Job: close the back of a servo motor, carry its rear bearing, and hold the encoder with its cover. Datum z = 0 is the housing's rear end, positive rearward; x and y are from the shaft axis.

- Housing: a cross 113 over its arms, each 73 wide, with R9 in the notches; 103 H7 bore, 7 deep, M5 threads at (±51, ±32.5), a 3 mm locating pin at (32.5, −51).
- Bearing: 47 × 14, at z = −7 to 7. It must slide as the shaft warms, is pushed forward by a 2.2 high wave spring with 90 N, and may not creep round. It carries 177 N at peak.
- Shaft: 20 across, 12 beyond z = 9.
- Encoder mount: M3 screws at (±35, 0), on faces at z = 18.
- Encoder cover: 90 spigot, 6 long, with an O-ring, meeting a face at z = 25; M3 screws at (−21, ±47.5) and (47.5, ±21).

Everything inside stays dry. It runs warm, near 100 °C. 3,000 a year.

Thin walls, posts and lugs at 3,000 a year point to a die casting in A380, with 0.5 mm left where the fits are turned.

The plate is 6 thick, with a 4.5 web inside the spigot. A round neck, 100 across at its end, rises to z = 25 and takes the cover's spigot. Four lugs beside it hold the M3 threads, which would leave only 1 mm of the neck's own wall on each side. Two drafted posts carry the encoder mount, and eight ribs tie the bearing hub to the neck.

The bearing seat is 47.02, so the ring slides, and ends at z = 9.2 as a floor for the spring. A groove in the seat, 49.5 across, takes an O-ring of 1.5 cord. It is squeezed by 0.25 and holds the loose ring against creep. The shaft passes through a 26 mm hole.

The model, in CadQuery:

```python
"""Rear shield."""

import math
import cadquery as cq

STOCK = 0.5  # left on die castings where they are machined
DRAFT = 1.5
LEAD_IN = 0.5
SPIGOT_PLAY = 0.04
CORD_GROOVE = 2.7
CORD_DEPTH = 1.5
CORD_LAND = 1.2
CORD_LEAD = (0.7, 1.2)  # depth and length of the chamfer that draws an O-ring into its bore
PITCH = {2.5: 0.45, 3: 0.5, 4: 0.7, 5: 0.8, 6: 1}
CLEARANCE = {2.5: 2.9, 3: 3.4, 4: 4.5, 5: 5.5, 6: 6.4}
FLANGE = 115
RIB_W = 2.6
TIE = (51, 32.5)  # the four screws into the housing
SPIGOT, SPIGOT_L, SPIGOT_BORE = 103, 6.5, 95
WEB_T = 4.5
BODY = 113
ARM = 73
NOTCH_R = 9
EDGE_R = 0.8
SPRING_PIN_D = 3
DOWEL_AT = (32.5, -51)
SHIELD_T, NECK_D, NECK_END = 6, 100, 25
REAR_BEARING, REAR_BEARING_Z, REAR_PLAY = (20, 47, 14), -7, 0.02  # 6204, free to slide as the shaft warms
REAR_LEAD = (1, 1.8)  # depth and length of the chamfer that finds the bearing
CREEP_GROOVE = (49.5, 1, 3)
WAVE_H = 2.2
REAR_HUB_D, REAR_HUB_Z, REAR_HUB_END, REAR_HOLE = 55, -9, 12.5, 26
REAR_RIBS, REAR_RIB_Z = 8, 11
POST_AT, POST_D, POST_Z = 35, 8, 18  # carry the encoder mount
LUG_AT, LUG_R = (21, 47.5), 4  # take the screws of the encoder cover
M3_THREAD = 8
CAN_SPIGOT = 90
CAN_SPIGOT_L = 6


def lean(depth, angle=DRAFT):
    return depth * math.tan(math.radians(angle))


def corners(x, y):
    return [(x, y), (-x, y), (-x, -y), (x, -y)]


TIES = corners(*TIE)
LUGS = [place for side in (1, -1) for place in ((-LUG_AT[0], side * LUG_AT[1]), (LUG_AT[1], side * LUG_AT[0]))]
POSTS = [(POST_AT, 0), (-POST_AT, 0)]


def corner_arc(before, point, after):
    """Start, middle and end of the arc that rounds a corner; a sharp corner gives its point."""
    here = cq.Vector(*point[:2])
    if len(point) < 3:
        return [here]
    a, b = (cq.Vector(*before[:2]) - here).normalized(), (cq.Vector(*after[:2]) - here).normalized()
    half, radius = math.acos(a.dot(b)) / 2, point[2]
    reach = radius / math.tan(half)
    return [here + a * reach, here + (a + b).normalized() * (radius * (1 / math.sin(half) - 1)), here + b * reach]


def outline(points, sketch):
    """A closed wire through the points; a third number rounds that corner."""
    arcs = [corner_arc(points[i - 1], p, points[(i + 1) % len(points)]) for i, p in enumerate(points)]
    sketch = sketch.moveTo(arcs[0][-1].x, arcs[0][-1].y)
    for arc in arcs[1:] + arcs[:1]:
        sketch = sketch.lineTo(arc[0].x, arc[0].y)
        if len(arc) > 1:
            sketch = sketch.threePointArc(arc[1], arc[2])
    return sketch.close()


def turned(profile):
    """A solid of revolution about Z from diameters and heights."""
    return outline([(d / 2, *rest) for d, *rest in profile], cq.Workplane("XZ")).revolve(360, (0, 0, 0), (0, 1, 0))


def ring(outer, inner, z0, z1):
    return turned([(inner, z0), (outer, z0), (outer, z1), (inner, z1)])


def drill_depth(size, thread):
    """Depth of the tap drill's full diameter under a thread of that length."""
    return thread + 2 * PITCH[size]


def tapped_hole(size, thread):
    """A blind thread below z = 0, at its major diameter, and the tap drill's hole beyond it."""
    drill, depth = size - PITCH[size], drill_depth(size, thread)
    return turned([(0, 0), (size, 0), (size, -thread), (drill, -thread), (drill, -depth), (0, -depth - lean(drill / 2, 20))])


def spigot_profile(diameter, root, way, length, play=SPIGOT_PLAY):
    """From the tip of a spigot to its root, without the O-ring's groove."""
    d, tip = diameter - play, root + way * length
    return [(d - 2 * LEAD_IN, tip), (d, tip - way * LEAD_IN), (d, root)]


def cord_groove(diameter, root, way):
    """Floor diameter and both walls of the O-ring's groove on a spigot."""
    return diameter - 2 * CORD_DEPTH, *sorted(root + way * z for z in (CORD_LAND, CORD_LAND + CORD_GROOVE))


def register_profile(diameter, mouth, way, depth, lead):
    """From the mouth of a bore to its floor."""
    return [(diameter + 2 * lead[0], mouth), (diameter, mouth + way * lead[1]), (diameter, mouth + way * depth)]


def cross_outline():
    """The housing's section: four arms with rounded notches between them."""
    half, arm = BODY / 2, ARM / 2
    quarter = [(half, arm, EDGE_R), (arm, arm, NOTCH_R), (arm, half, EDGE_R)]
    return [(c * x - s * y, s * x + c * y, r) for c, s in ((1, 0), (0, 1), (-1, 0), (0, -1)) for x, y, r in quarter]


def rib(start, end, top, floor):
    """A radial rib along X with drafted flanks and a rounded crest."""
    foot = RIB_W / 2 + lean(abs(floor - top), 3)
    points = [(-foot, floor), (foot, floor), (RIB_W / 2, top, 0.8), (-RIB_W / 2, top, 0.8)]
    return outline(points, cq.Workplane("YZ", origin=(start, 0, 0))).extrude(end - start)


def drafted(diameter, z0, z1, angle=DRAFT):
    """A cone that has the diameter at z1 and widens toward z0."""
    return turned([(0, z0), (diameter + 2 * lean(abs(z1 - z0), angle), z0), (diameter, z1), (0, z1)])


def lug(distance, radius, z0, z1, angle):
    """A round-nosed lug along X that narrows from z0 to its radius at z1."""
    r = radius + lean(z1 - z0, angle)
    return cq.Workplane("XY", origin=(distance - 4, 0, z0)).slot2D(8 + 2 * r, 2 * r).extrude(z1 - z0, taper=angle)


SWING = FLANGE * 1.4  # clears the plate's corners
WAVE_SEAT = REAR_BEARING_Z + REAR_BEARING[2] + WAVE_H
REAR_SPIGOT = spigot_profile(SPIGOT, 0, -1, SPIGOT_L)
REAR_GROOVE = cord_groove(SPIGOT, 0, -1)
REAR_SEAT = register_profile(REAR_BEARING[1] + REAR_PLAY, REAR_HUB_Z, 1, WAVE_SEAT - REAR_HUB_Z, REAR_LEAD)
NECK_REGISTER = register_profile(CAN_SPIGOT, NECK_END, -1, CAN_SPIGOT_L + 0.5, CORD_LEAD)
LUG_DISTANCE = math.hypot(*LUG_AT)
LUG_ANGLES = [math.degrees(math.atan2(y, x)) for x, y in LUGS]


def rear_shield_casting():
    rim, hub, end, web, floor = -SPIGOT_L - STOCK, REAR_HUB_Z - STOCK, NECK_END + STOCK, SHIELD_T - WEB_T, WAVE_SEAT - STOCK
    casting = (
        outline(cross_outline(), cq.Workplane("XY", origin=(0, 0, -STOCK)))
        .extrude(SHIELD_T + STOCK, taper=DRAFT)
        .union(turned([(0, -STOCK), (SPIGOT + 1.4, -STOCK), (SPIGOT + 1, rim), (0, rim)]))
        .union(drafted(NECK_D, SHIELD_T, end))
    )
    ear = lug(LUG_DISTANCE, LUG_R, SHIELD_T - 1, end, DRAFT)
    for angle in LUG_ANGLES:
        casting = casting.union(ear.rotate((0, 0, 0), (0, 0, 1), angle))
    casting = (
        casting
        .cut(turned([(0, rim), (SPIGOT_BORE, rim), (SPIGOT_BORE - 0.8, web, 1.5), (0, web)]))
        .cut(turned([(0, SHIELD_T), (CAN_SPIGOT - 2.2, SHIELD_T, 2), (CAN_SPIGOT - 0.8, end), (0, end)]))
        .union(turned([(0, hub), (REAR_HUB_D, hub), (REAR_HUB_D + 1, web - 1.5), (REAR_HUB_D + 4, web), (REAR_HUB_D + 4, SHIELD_T),
                       (REAR_HUB_D + 0.7, SHIELD_T + 1.5), (REAR_HUB_D, REAR_HUB_END, 2), (0, REAR_HUB_END)]))
    )
    blade = rib(REAR_HUB_D / 2 - 2, CAN_SPIGOT / 2 + 1, REAR_RIB_Z, SHIELD_T - 1)
    for i in range(REAR_RIBS):
        casting = casting.union(blade.rotate((0, 0, 0), (0, 0, 1), 360 * i / REAR_RIBS))
    post = drafted(POST_D, SHIELD_T - 1, POST_Z, 2)
    for x, y in POSTS:
        casting = casting.union(post.translate((x, y, 0)))
    return casting.cut(turned([(0, hub), (REAR_BEARING[1] - 0.6, hub), (REAR_BEARING[1] - 1.8, floor), (REAR_HOLE, floor),
                               (REAR_HOLE + 0.4, REAR_HUB_END), (0, REAR_HUB_END)]))


near = REAR_HUB_Z - 2
shield = (
    rear_shield_casting()
    .cut(turned([(SPIGOT_BORE - 2, -SPIGOT_L), *REAR_SPIGOT, (SWING, 0), (SWING, near), (SPIGOT_BORE - 2, near)]))
    .cut(ring(SWING, *REAR_GROOVE))
    .cut(turned([(0, near), (REAR_HUB_D + 2, near), (REAR_HUB_D + 2, REAR_HUB_Z), *REAR_SEAT, (0, WAVE_SEAT)]))
    .cut(ring(CREEP_GROOVE[0], 0, *CREEP_GROOVE[1:]))
    .cut(turned([(0, NECK_END + 2), (SWING, NECK_END + 2), (SWING, NECK_END), *NECK_REGISTER, (0, NECK_REGISTER[-1][1])]))
    .cut(cq.Workplane("XY").pushPoints(TIES).circle(CLEARANCE[5] / 2).extrude(SHIELD_T))
    .cut(cq.Workplane("XY").pushPoints([DOWEL_AT]).circle(SPRING_PIN_D / 2).extrude(SHIELD_T))
)
thread = tapped_hole(3, M3_THREAD)
for place in [(x, y, NECK_END) for x, y in LUGS] + [(x, y, POST_Z) for x, y in POSTS]:
    shield = shield.cut(thread.translate(place))

result = shield
```
